This piece joins the screw-off nose of a pipette pump to the housing and leads the air to a hose. Datum: the nose's axis, z = 0 at the housing's underside, z up into the housing; mm.

- Housing, in two halves closing along y: bore 36.2 up to z = 2, then a seat 38.6 across up to z = 6. Two key ribs, 2 wide, stand at ±y and reach in to radius 18.2.
- Nose cone, PP: female thread 36 x 2 from z = -0.1 down to -11, opened daily; 0.35 N m when tightened. Pipettes push upward with 25 N.
- Disc filter, 29 across: upper face at z = -5.5, hub up to z = 2.5. Fingers need 4 mm of its rim once the cone is off.
- Rubber gasket: plug 12.5 across, up to z = 3, with a flange that bears at z = -4.
- Hose of 2.5 bore, leaving rearward at z = 10.5.

Yearly need: 20,000.

A thread used daily against PP wants a plastic that slides without grease, so this is acetal. The mould splits along the thread, which then needs no unscrewing core; slides form the inside and the hose duct.

The flange, 38.4 mm across and 3.7 mm thick at its rim, is trapped between the housing halves. Two slots 2.2 mm wide take the key ribs: 350 N mm / (2 x 18.7 mm) is about 9 N on each.

The male thread ends at z = -6.5. The threaded tube is 31 mm inside, so the filter enters it by 1 mm and leaves 4 mm of rim for the fingers. A central socket, 12 mm across, squeezes the gasket's plug by 0.25 mm all round, and its end face bears on the flange at z = -4.

Above, the air turns into a barb with a 3.25 mm crest, which stretches the 2.5 mm hose, and a 1.4 mm duct.

The part in build123d (millimetres):

```python
"""Head fitting."""

from build123d import *

AXIAL = Rot(0, 90, 0)  # lays a round piece's z to the rear
WALL = 2
PLAY = 0.1
RING_R = 21.3
RING_H = 8
THREAD_D = 36
THREAD_L = 6.5
KEY_W, GASKET_D, GASKET_Z, ELBOW_Z, ELBOW_L = 2, 12, -4, 10.5, 5
BARB_L = 5
BARB_D = 3
BARB_CREST = 3.25
DUCT_D = 1.4
STUB_D = 3.6
UP = (Align.CENTER, Align.CENTER, Align.MIN)


def turned(*profile):
    """A profile of (radius, z), revolved about z."""
    with BuildPart() as solid:
        with BuildSketch(Plane.XZ):
            Polygon(*profile, align=None)
        revolve()
    return solid.part


def barb(stub, d=STUB_D):
    """A hose barb on a stub, along z."""
    neck = BARB_D / 2
    return turned((0, 0), (d / 2, 0), (d / 2, stub), (neck, stub), (neck, stub + 2.5), (BARB_CREST / 2, stub + 2.8), (neck, stub + BARB_L), (0, stub + BARB_L))


r, flange, top, roof = THREAD_D / 2, RING_R - WALL - PLAY, RING_H - WALL - PLAY, RING_H - 2 * WALL
socket = GASKET_D / 2
with BuildPart() as head:
    add(turned((r - 2.5, -THREAD_L), (r, -THREAD_L), (r, WALL + PLAY), (flange, WALL + 2 * PLAY), (flange, top), (2.8, top + 0.8), (2.8, ELBOW_Z + 2.2), (0, ELBOW_Z + 2.5),
               (0, ELBOW_Z + 1), (1.1, ELBOW_Z + 1), (1.3, roof), (socket, roof), (socket, GASKET_Z), (socket + 1.6, GASKET_Z), (socket + 1.8, roof + 0.5), (r - 2.7, roof)))
    with Locations(Pos(0, 0, ELBOW_Z) * AXIAL):
        add(Pos(0, 0, 1.5) * barb(ELBOW_L - 1.5))
        Cylinder(DUCT_D / 2, ELBOW_L + BARB_L, align=UP, mode=Mode.SUBTRACT)
    with GridLocations(0, THREAD_D + 4.2, 1, 2):
        Box(KEY_W + 2 * PLAY, 4, 2 * RING_H, mode=Mode.SUBTRACT)

result = head.part
```
